- Second of three coaxial shafts in a robot's forearm; it drives the wrist's tilt gears.
- It runs inside a tube of 27 mm bore, and a 14 mm shaft runs inside it, each at its own speed.
- Positions from the rear end: keyed pulley of 25 mm bore from 0 to 18 mm; bearing 6905, bore 25 mm, from 18 to 27 mm, which locates it lengthwise.
- The front end, from 711 to 729 mm, plugs into a gear hub. That hub is only 30 mm outside, with a bearing on it, so its socket must stay near 21.5 mm.
- Peak torque 16 N m, reversing; about 3,300 rpm.
- Dry, up to 55 °C.
- Needed: 1,000 a year.

The shafts on either side leave room between 14 and 27 mm. A tube of 25 mm outside and 16 mm inside gives 1 mm of air both ways and fits the bearing. It is ground 42CrMo4 tube with turned ends.

Length makes whirl the first question. Over about 697 mm between supports it comes near 7,400 rpm, more than twice the running speed, so no steady bearing is needed.

The gear hub needs a wall round its socket, so the front end steps down to a fine spline: module 0.5, 41 teeth, 21.5 mm over the tips. The hob's run-out groove leaves 19.15 mm outside, the weakest section: 16,000 / 707 = 23 MPa, which is low for this steel.

At the rear, a low 6 × 4 key sits 2.5 mm deep in the 4.5 mm wall. A circlip groove 27 mm from the end holds the bearing against the pulley.

The part in FreeCAD (millimetres):

```python
"""Middle shaft."""

import math

import FreeCAD as App
import Part
from FreeCAD import Vector

LEAD_IN = 0.8
KEY_WIDTH, KEY_DEPTH = 6, 2.5  # DIN 6885, low form: width, seat depth
KEY_LENGTH = 14
KEY_Z = 9
CLIP_GROOVE, CLIP_T = 23.9, 1.2
MIDDLE_BEARING_X = -149

D, BORE, START, LENGTH = 25, 16, -167, 729
MODULE, TEETH, SPLINE_LENGTH, RELIEF = 0.5, 41, 18, 12  # involute, 20 degrees
SPLINE_PLAY = 0.04


def polar(r, angle, z):
    return Vector(r * math.cos(math.radians(angle)), r * math.sin(math.radians(angle)), z)


def involute(base, r):
    angle = math.acos(min(1, base / r))
    return math.tan(angle) - angle


def shaft_body():
    """The turned contour, with its outer corners chamfered."""
    r, bore = D / 2, BORE / 2
    tip = MODULE * (TEETH + 2) / 2
    neck = LENGTH - SPLINE_LENGTH - RELIEF
    # The groove that the hob runs out into
    relief = (MODULE * (TEETH - 2.5) - 0.1) / 2
    # On one side of a bearing's face
    clip = CLIP_GROOVE / 2
    clip_start = MIDDLE_BEARING_X + 9 - START
    clip_end = clip_start + CLIP_T + 0.1
    profile = [
        (bore + LEAD_IN, 0),
        (r - LEAD_IN, 0),
        (r, LEAD_IN),
        (r, clip_start),
        (clip, clip_start),
        (clip, clip_end),
        (r, clip_end),
        (r, neck - LEAD_IN),
        (r - LEAD_IN, neck),
        (relief, neck),
        (relief, neck + RELIEF),
        (tip, neck + RELIEF),
        (tip, LENGTH - LEAD_IN),
        (tip - LEAD_IN, LENGTH),
        (bore + LEAD_IN, LENGTH),
        (bore, LENGTH - LEAD_IN),
        (bore, LEAD_IN),
    ]
    # Drawn on the -x side, so that the seam falls in a gap of the spline
    points = [Vector(-x, 0, z) for x, z in profile]
    face = Part.Face(Part.makePolygon(points + points[:1]))
    return face.revolve(Vector(0, 0, 0), Vector(0, 0, 1), 360)


def key_seat():
    x, w = D / 2 - KEY_DEPTH, KEY_WIDTH / 2
    half = (KEY_LENGTH - KEY_WIDTH) / 2
    low, high = KEY_Z - half, KEY_Z + half
    slot = Part.Wire([
        Part.LineSegment(Vector(x, w, low), Vector(x, w, high)).toShape(),
        Part.Arc(Vector(x, w, high), Vector(x, 0, high + w), Vector(x, -w, high)).toShape(),
        Part.LineSegment(Vector(x, -w, high), Vector(x, -w, low)).toShape(),
        Part.Arc(Vector(x, -w, low), Vector(x, 0, low - w), Vector(x, w, low)).toShape(),
    ])
    return Part.Face(slot).extrude(Vector(KEY_DEPTH + 1, 0, 0))


def spline_gaps():
    """The gaps of the shaft; a tooth of the shaft points along x."""
    r = MODULE * TEETH / 2
    base = r * math.cos(math.radians(20))
    half = (math.pi * MODULE / 2 - SPLINE_PLAY) / (2 * r)
    flank = [
        (r + h * MODULE, math.degrees(half + involute(base, r) - involute(base, r + h * MODULE)))
        for h in (-1.25, 0, 1.25)
    ]
    z = LENGTH - SPLINE_LENGTH - 1  # starts in the relief groove
    left = [polar(radius, angle, z) for radius, angle in flank]
    right = [polar(radius, 360 / TEETH - angle, z) for radius, angle in flank]
    outline = Part.Wire([
        Part.Arc(*left).toShape(),
        Part.LineSegment(left[2], right[2]).toShape(),
        Part.Arc(*right[::-1]).toShape(),
        Part.LineSegment(right[0], left[0]).toShape(),
    ])
    gap = Part.Face(outline).extrude(Vector(0, 0, SPLINE_LENGTH + 2))
    return [gap.rotated(Vector(0, 0, 0), Vector(0, 0, 1), k * 360 / TEETH) for k in range(TEETH)]


part = shaft_body()
part = part.cut(key_seat())
part = part.cut(spline_gaps())

result = part
Part.show(result)
```
